The lift rails of a cleanroom robot are each screwed to the middle of an upright, a plate 212 mm wide, 16 thick and 472 high between foot and top plate. Windows take 56 mm out of it on either side of the rail, so both edges need a stiffener.

- The loaded arm bends each upright across its face with up to 130 N m.
- The stiffener's middle plane lies 100 mm from the rail's. The upright has M5 holes there, 46, 173, 299 and 426 mm above the foot. Foot and top plate have one each, 30.8 mm in from the upright's inner face.
- Beside the stiffener, the lift's carriage passes 47 mm in from that face. At one of a robot's four, the plenum under the fan starts 41.8 mm in, at heights 23 to 33.
- On two of a robot's four, M3 screws hold a cable chain and cable holders. Seen from outside, on the left: 27.8 mm in at heights 262 and 272, 20.8 mm in at 107 and 247. On the right: 23 mm in at 162. On the inner edge: at 51.
- 160 a year.

Across its windows the upright is only 100 mm wide and 16 thick, with a second moment of area of about 34,000 mm⁴. Two bars of 12 × 40 mm on edge add 2 × 12 × 40³ / 12 = 128,000 mm⁴, even if the screws passed no shear between bar and plate. If the bars took the whole moment, each would see 65,000 / 3,200 = 20 MPa.

The depth of 40 mm stays about 7 mm clear of the carriage and 1.8 mm clear of the plenum, which leaves no room for a deeper bar. The thickness of 12 mm leaves 3.5 mm of metal on each side of the M5 threads in edge and ends. These are 12 mm deep.

It is a plain bar of 6061, milled to 472 mm so that it stands level with the upright's ends. Only two of the four bars need M3 threads, but every bar gets all six. So there is one version to make, and any bar fits any place.

CAD program (CadQuery, mm):

```python
"""Rib."""

import cadquery as cq

PITCH = {2: 0.4, 2.5: 0.45, 3: 0.5, 4: 0.7, 5: 0.8, 6: 1, 8: 1.25}
BASE_W = 336
BASE_H = 505
COVER_T = 1.2
INSIDE = BASE_W / 2 - COVER_T
FOOT_T = 18
TOP_T = 15
TOP_Z = BASE_H - TOP_T
FRAME_H = TOP_Z - FOOT_T
UPRIGHT_T = 16
UPRIGHT_Y = INSIDE - UPRIGHT_T
RIB_T, RIB_W, RIB_SCREW_Y = 12, 40, 120
RIB_SCREW_ZS = (46, 173, 299, 426)
MOUNT_H = 6
MOUNT_EAR = 11
RIB_TIE_Z = 125
SENSOR_TIE_ZS = (80, 180)
CHAIN_Y = -93
CHAIN_FOOT_Z = 265
CHAIN_BEND_Z = 295
CHAIN_R = 48
CHAIN_OUT = (18, 20)

# (y, z) on the sides of the rib
CHAIN_FOOT_HOLES = [(UPRIGHT_Y + CHAIN_Y + CHAIN_OUT[0] - CHAIN_R, CHAIN_BEND_Z - FOOT_T + y) for y in (-5, -15)]
RIB_TIES = [(UPRIGHT_Y + CHAIN_Y - CHAIN_R + MOUNT_EAR, z - FOOT_T) for z in (RIB_TIE_Z, CHAIN_FOOT_Z)]


def tap(face, points, m, depth):
    """Blind tapped holes, from a workplane that looks into the part."""
    places = face.pushPoints(points)
    thread = places.circle(m / 2).extrude(depth)
    core = places.circle((m - PITCH[m]) / 2).extrude(depth + 3 * PITCH[m])
    return thread.union(core)


bottom = cq.Workplane("XY")
top = cq.Workplane("YX", origin=(0, 0, FRAME_H))
front = cq.Workplane("ZX")
back = cq.Workplane("XZ", origin=(0, RIB_W, 0))
left = cq.Workplane("YZ", origin=(-RIB_T / 2, 0, 0))
right = cq.Workplane("ZY", origin=(RIB_T / 2, 0, 0))

result = (
    cq.Workplane("XY")
    .box(RIB_T, RIB_W, FRAME_H, centered=(True, False, False))
    .cut(tap(bottom, [(0, UPRIGHT_Y - RIB_SCREW_Y)], 5, 12))
    .cut(tap(top, [(UPRIGHT_Y - RIB_SCREW_Y, 0)], 5, 12))
    .cut(tap(front, [(z, 0) for z in RIB_SCREW_ZS], 5, 12))
    .cut(tap(left, RIB_TIES + CHAIN_FOOT_HOLES, 3, 7))
    .cut(tap(back, [(0, SENSOR_TIE_ZS[0] - FOOT_T - MOUNT_EAR)], 3, 7))
    .cut(tap(right, [(SENSOR_TIE_ZS[1] - FOOT_T, RIB_W - MOUNT_H - MOUNT_EAR)], 3, 7))
)
```
